Needed: the axle of a turning pendant frame, 20,000 a year. Positions are along the axle from the middle of the frame.

1. The frame carries a tube with a 0.9 mm bore from -9.4 to +9.4 mm.
2. Outside it, on each side, stands an arm from 9.4 to 10.3 mm with a 0.9 mm hole. The arms must not spread off the tube.
3. The frame turns by hand, with 0.03 to 0.10 mm of play on the diameter.
4. A pull of 25 N passes from frame to arms, half at each end.
5. It is fitted when the stones are set and everything else is plated, so no heat may be used.
6. Its ends show. Scrolls on the arms begin 1.4 mm below the axis.
7. No lead or nickel.

With heat ruled out, the axle has to be closed by force. It is a wire with one head made beforehand and the other riveted in place. Phosphor bronze stands both the heading and the wear.

The shank is 0.84 mm, ±0.01 mm, which gives 0.06 mm of play in the bore. Between tube and arm each end carries 12.5 N over 0.55 mm², or 23 MPa in shear, so strength would allow a thinner wire. The play doesn't: a shank of 0.8 mm has 0.10 mm, the upper limit, which leaves no room for tolerances. A bore of 0.92 mm on a wire of 0.79 mm has 0.13 mm, which is 0.03 mm too much. With the 0.84 mm shank, any bore from 0.88 to 0.93 mm gives 0.03 to 0.10 mm.

The heads are low domes, 1.4 mm across and 0.6 mm high, 20.6 mm apart under the heads. They overlap the arms' holes by 0.25 mm all round, and at 1.67 diameters of the 0.84 mm shank they can be formed cold. They stay 0.7 mm clear of the scrolls.

The wire starts with one head and a pointed end that finds its way through tube and arms. It is left unplated, because riveting would tear the gold and the two heads would no longer match. They show as bronze studs.

The part in OpenSCAD (millimetres):

```openscad
// Pivot wire.

$fn = 96;

PIN_D = 0.84; // ±0.01, for 0.03 to 0.10 of play in the tube
HEAD_D = 1.4;
HEAD_H = 0.6;
ARM_X = 9.4; // the arms bear here on the tube's ends
YOKE_T = 0.9;

eps = 0.01;

// A round head on z = 0 with its shank below.
module make_stud(length) {
    head_r = (pow(HEAD_D / 2, 2) + pow(HEAD_H, 2)) / (2 * HEAD_H);
    half_angle = atan2(HEAD_H, HEAD_D / 2);
    steps = ceil($fn / 4);

    rotate_extrude()
        polygon(concat(
            [[0, -length], [PIN_D / 2, -length], [PIN_D / 2, 0]],
            [for (i = [0:steps])
                let (a = 2 * half_angle * (1 - i / steps))
                [head_r * sin(a), HEAD_H - head_r * (1 - cos(a))]]
        ));
}

// Drawn as riveted; it runs right through, between the stones
module wire() {
    for (m = [0, 1])
        mirror([0, 0, m])
            translate([0, 0, ARM_X + YOKE_T])
                make_stud(ARM_X + YOKE_T + eps); // the halves overlap at the middle
}

wire();
```
